- 3,000 a year, for a bench vise used indoors.
- Job: bolted under the vise body, it holds the body down on a fixed base and gives the swivel lock something to press on.
- Datum: swivel axis, bench top z = 0, x to the rear.
- Body above: flat pads at z = 29. Three M12 bolts come down at (-8, ±59.5) and (59.5, 0) and end at z = 10.
- Base around it: cone of radius 73.2 at z = 16, leaning 20° and widening downward, between a Ø141 bore above and a Ø151 recess below. The plate goes in from below and must turn with a few tenths of play.
- Lock: a brass shoe with a 10 mm face at the same 20° presses radially at z = 16 with 4 kN, at any angle round the rim.
- A hex key must reach an M10 screw from below at (26, 0), head Ø16.

Any point of the rim may meet the lock, so the plate is a full ring, and grey iron takes 4 kN in compression easily. It is sand cast and turned. The cone has radius 73 at z = 16, 0.2 mm under the base's. Top face and cone are cut in one chucking, because the height of one against the other sets the play.

The ring runs from z = 5 to z = 29, so it stays clear of the bench. The bolts get 19 mm of thread, 1.6 diameters, which suits iron.

The middle is cast open at Ø106 to save weight and let the hex key through. Three Ø36 bosses reach into the opening to carry the M12 threads. The rear one ends at about x = 41, clear of the M10 head at 26. Lands of Ø150 below and Ø140 above the cone stay 0.5 mm clear of the base on the radius.

The model, in FreeCAD:

```python
"""Swivel plate."""

from math import acos, atan2, cos, hypot, pi, radians, sin, tan

import FreeCAD as App
import Part
from FreeCAD import Vector

DRAFT = 1
STOCK = 2.5
ROOT_R = 3
SEAT_Z = 29
SIDE_BOLT_X = -8
BOLT_OUT = 59.5
BOLTS = [(SIDE_BOLT_X, -BOLT_OUT), (SIDE_BOLT_X, BOLT_OUT), (BOLT_OUT, 0)]
BOLT_D = 12
RIM_R = 73
RIM_CONE = 20
RIM_BOTTOM, LAND_D, SPIGOT_D = 5, 150, 140  # the plate below and above its cone
RING_BORE, RING_BOSS = 106, 36
LOCK_Z = 16


def slope(degrees):
    return tan(radians(degrees))


def rim_corners(bottom, lower_d, upper_d):
    """The swivel's cone between its two lands, from the bottom up to the seat."""
    knees = [(d / 2, LOCK_Z + (RIM_R - d / 2) / slope(RIM_CONE)) for d in (lower_d, upper_d)]
    return [(lower_d / 2, bottom), *knees, (upper_d / 2, SEAT_Z)]


def root_angles(bolt):
    """The directions of the two root centres beside a bolt, clockwise."""
    reach = RING_BORE / 2 - 2 * ROOT_R
    gap = RING_BOSS / 2 + 2 * ROOT_R
    out = hypot(*bolt)
    half = acos((reach**2 + out**2 - gap**2) / (2 * reach * out))
    middle = atan2(bolt[1], bolt[0])
    return middle + half, middle - half


def opening_plan(inset, z):
    """The plan of the opening at height z, drawn in by inset all round."""
    bore_r = RING_BORE / 2 - inset
    boss_r = RING_BOSS / 2 + inset
    root_r = 2 * ROOT_R - inset

    def polar(radius, angle):
        return Vector(radius * cos(angle), radius * sin(angle), z)

    def root(bolt, angle):
        """The ends of a root on the bore and on the boss, and its middle."""
        centre = polar(bore_r - root_r, angle)
        on_bore = polar(bore_r, angle)
        on_boss = centre + (bolt - centre).normalize() * root_r
        middle = centre + (on_bore + on_boss - centre * 2).normalize() * root_r
        return on_bore, middle, on_boss

    edges = []
    # Clockwise round the bore, from each bolt to the next
    for (x, y), following in zip(BOLTS, BOLTS[1:] + BOLTS[:1]):
        bolt = Vector(x, y, z)
        first, last = root_angles((x, y))
        bore_in, middle_in, boss_in = root(bolt, first)
        bore_out, middle_out, boss_out = root(bolt, last)
        boss_middle = polar(hypot(x, y) - boss_r, atan2(y, x))
        after = root_angles(following)[0]
        bore_middle = polar(bore_r, last - (last - after) % (2 * pi) / 2)
        edges += [
            Part.Arc(bore_in, middle_in, boss_in).toShape(),
            Part.Arc(boss_in, boss_middle, boss_out).toShape(),
            Part.Arc(boss_out, middle_out, bore_out).toShape(),
            Part.Arc(bore_out, bore_middle, polar(bore_r, after)).toShape(),
        ]
    return Part.Wire(edges)


def ring_opening():
    # The cast opening of the swivel plate leaves a boss round each bolt
    height = SEAT_Z + STOCK
    bottom = opening_plan(height * slope(2 * DRAFT), 0)
    top = opening_plan(0, height)
    return Part.makeLoft([bottom, top], True, True)


corners = [(0, RIM_BOTTOM), *rim_corners(RIM_BOTTOM, LAND_D, SPIGOT_D), (0, SEAT_Z)]
profile = Part.makePolygon([Vector(x, 0, z) for x, z in corners + corners[:1]])
plate = Part.Face(profile).revolve(Vector(0, 0, 0), Vector(0, 0, 1), 360)
plate = plate.cut(ring_opening())
for x, y in BOLTS:
    plate = plate.cut(Part.makeCylinder(BOLT_D / 2, SEAT_Z + STOCK, Vector(x, y, 0)))

result = plate
Part.show(result)
```
